We need the wall that holds the shoulder servo in a small robot arm's hollow column. Datum: middle of the wall's foot, y up.

The foot stands on a turntable 3 mm thick with a slot of 12.2 x 1.7 mm, centred, right through it. Front and rear walls stand at its edges, 32 mm apart inside. The servo's shaft points outward at y = 140. Its case is 22.8 x 12.2 mm and stands upright, with the shaft 6.1 mm from the upper end, where a flat three-wire lead 3.3 mm wide comes out. The servo goes in from outside, lead first, and its ears, 32.3 mm long over all, rest on the outer face, where hot glue and rubber bands round the column hold them. A 3 mm plate with the same opening is glued behind.

The servo can push back with 0.4 N m about its shaft. The top of the column stays open for cables. One per year.

The servo's 0.4 N m turns its case in the wall's plane: over 22.8 mm that is about 18 N at each end. The glued backing plate shares it, so the wall itself can be 1.5 mm card, which the turntable's slot also wants. It is a plain laser cut.

Width is 32 mm, to fill the gap between front and rear walls. Height is 160 mm: the servo's upper ear ends at 151, so it has card behind it all the way and 9 mm to spare.

The window is 23.3 x 12.7 mm, half a millimetre over the case, centred 5.3 mm below the shaft because the shaft isn't in the middle of the case. That leaves 9.6 mm of card on each side. A notch of 1.5 x 4.5 mm at its upper end lets the lead through ahead of the case. At the foot, one tab 12 mm wide and 3 mm long reaches through the turntable.

CAD program (OpenSCAD, mm):

```openscad
// Column right.

$fn = 96;

BOARD = 1.5;
TAB = 12;
TAB_L = 2 * BOARD;
CASE_L = 22.8;
CASE_W = 12.2;
AXIS_FROM_END = 6.1;  // the lead leaves at this end, +x
CASE_MID = AXIS_FROM_END - CASE_L / 2;
WINDOW = [CASE_L + 0.5, CASE_W + 0.5];  // seat of a micro servo
LEAD_NOTCH = [1.5, 4.5];
COLUMN_W = 32;
COLUMN_H = 160;
SHOULDER_UP = 140;
eps = 0.01;

// About the servo's axis: the window for its case, and the notch through which its lead goes in.
module servo_seat() {
    translate([CASE_MID, 0])
        square(WINDOW, center = true);
    translate([CASE_MID + WINDOW[0] / 2 - eps, -LEAD_NOTCH[1] / 2])
        square([LEAD_NOTCH[0] + eps, LEAD_NOTCH[1]]);
}

// The plain wall, still without the servo's window; the tab goes through the turntable.
module column_wall() {
    translate([-COLUMN_W / 2, 0])
        square([COLUMN_W, COLUMN_H]);
    translate([-TAB / 2, -TAB_L])
        square([TAB, TAB_L + eps]);
}

module column_right() {
    linear_extrude(height = BOARD)
        difference() {
            column_wall();
            translate([0, SHOULDER_UP])
                rotate(90)
                    servo_seat();
        }
}

column_right();
```
